In a ball screw drive, a pair of angular contact bearings (10 x 26 x 8 mm each) sits in an aluminium housing and takes the thrust both ways. Their outer rings must be held in the seat by a part of their own. 600 are needed a year.

Measured from the end face of the bearings, toward the motor:

- The housing's face lies 0.4 mm behind the bearings' face.
- The part sits in a round chamber of 44 mm diameter. Four M3 screws come through the housing from the side away from the motor, on a 34 mm circle, at 55 degrees to the horizontal. Their tips reach 7 mm past the bearings' face.
- A collar of 14 mm diameter turns inside, up to 6 mm out; there a lock nut begins, 18.5 mm over its corners.
- Peak thrust: 1,074 N.

Since the screws arrive from behind, the part has to be its own nut: a ring with four M3 threads right through. That settles the material. Free-cutting steel gives a strong thread in 5 mm of thickness, and the ring comes off the lathe in one clamping before it is drilled, tapped and blackened.

The outside is 42 mm, 1 mm clear of the chamber all round. The bore is 20 mm. It clears the turning collar by 3 mm and leaves a band 3 mm wide that presses on the outer ring only.

At 5 mm thick the ring ends 1 mm before the lock nut. Because the bearings stand 0.4 mm out, the ring touches them first and the screws truly clamp them. Peak thrust adds 1,074 / 4 = 269 N to each screw, which is little for an M3.

CAD program (CadQuery, mm):

```python
"""Retainer."""

import math
import cadquery as cq

LEAD_IN = 0.5


def circle(d, angle):
    """Width and height of the rectangle that four holes on a bolt circle make."""
    return d * math.cos(math.radians(angle)), d * math.sin(math.radians(angle))


HOUSING_SHOULDER_D = 20
RETAINER_D, RETAINER_T, RETAINER_CIRCLE, RETAINER_ANGLE = 42, 5, 34, 55
RETAINER_HOLE_D = 3

result = (
    cq.Workplane("XY")
    .circle(RETAINER_D / 2)
    .extrude(RETAINER_T)
    .edges("%CIRCLE")
    .chamfer(LEAD_IN)
    .faces(">Z")
    .workplane(origin=(0, 0, RETAINER_T))
    .hole(HOUSING_SHOULDER_D)
    .faces(">Z")
    .workplane(origin=(0, 0, RETAINER_T))
    .rarray(*circle(RETAINER_CIRCLE, RETAINER_ANGLE), 2, 2)
    .hole(RETAINER_HOLE_D)
)
```
